Two hand levers on a laboratory instrument must stay where they are left, against about 0.06 N m of weight, and give a click at one position. In each side of the frame a blind hole, 5 mm wide and 14 mm deep, faces an anodised aluminium hub across a 0.2 mm gap, at 21.5 mm from the hub's axis. A coil spring of 4.6 mm diameter, 11.4 mm free length and about 11 N/mm lies in the hole. One hub face passes a conical dimple, 4.9 mm across with flanks at 30° to the face, over its hole. Design the piece between spring and hub; 80 a year.

The piece must rub without scoring anodised aluminium and without grease, so it is acetal, turned from rod.

Its length sets the force. At 5 mm it leaves the spring 9.2 mm, a squeeze of 2.2 mm, or about 24 N. With a friction of 0.2 at 21.5 mm radius each pad holds about 0.1 N m, so one alone beats the 0.06 N m of weight.

The nose is a cone at 30°, matching the dimple, that ends in a flat 3 mm across. The flat rubs on the plain face. Over the dimple the pad drops 0.55 mm and its cone seats fully, which the hand feels as a click. The same slope lets it climb out again when the lever is pushed.

A diameter of 4.9 mm slides freely in the 5 mm hole, and more than 4 mm of the pad stays guided even in the dimple. Both sides use the same pad.

The model, in FreeCAD:

```python
"""Friction pad."""

import FreeCAD as App
import Part
from FreeCAD import Vector
from math import radians, tan

PAD_D = 4.9
PAD_L = 5
PAD_FACE, PAD_CONE = 3, 30  # the right pad's nose drops into a dimple of its hub
PAD_NOSE = (PAD_D - PAD_FACE) / 2 * tan(radians(PAD_CONE))


def turned(profile):
    """A solid revolved about Z, from (radius, z) corners."""
    points = [Vector(r, 0, z) for r, z in profile]
    section = Part.Face(Part.makePolygon(points + points[:1]))
    return section.revolve(Vector(0, 0, 0), Vector(0, 0, 1), 360)


PAD_PROFILE = [(0, 0), (PAD_D / 2, 0), (PAD_D / 2, PAD_L - PAD_NOSE), (PAD_FACE / 2, PAD_L), (0, PAD_L)]

result = turned(PAD_PROFILE)
Part.show(result)
```
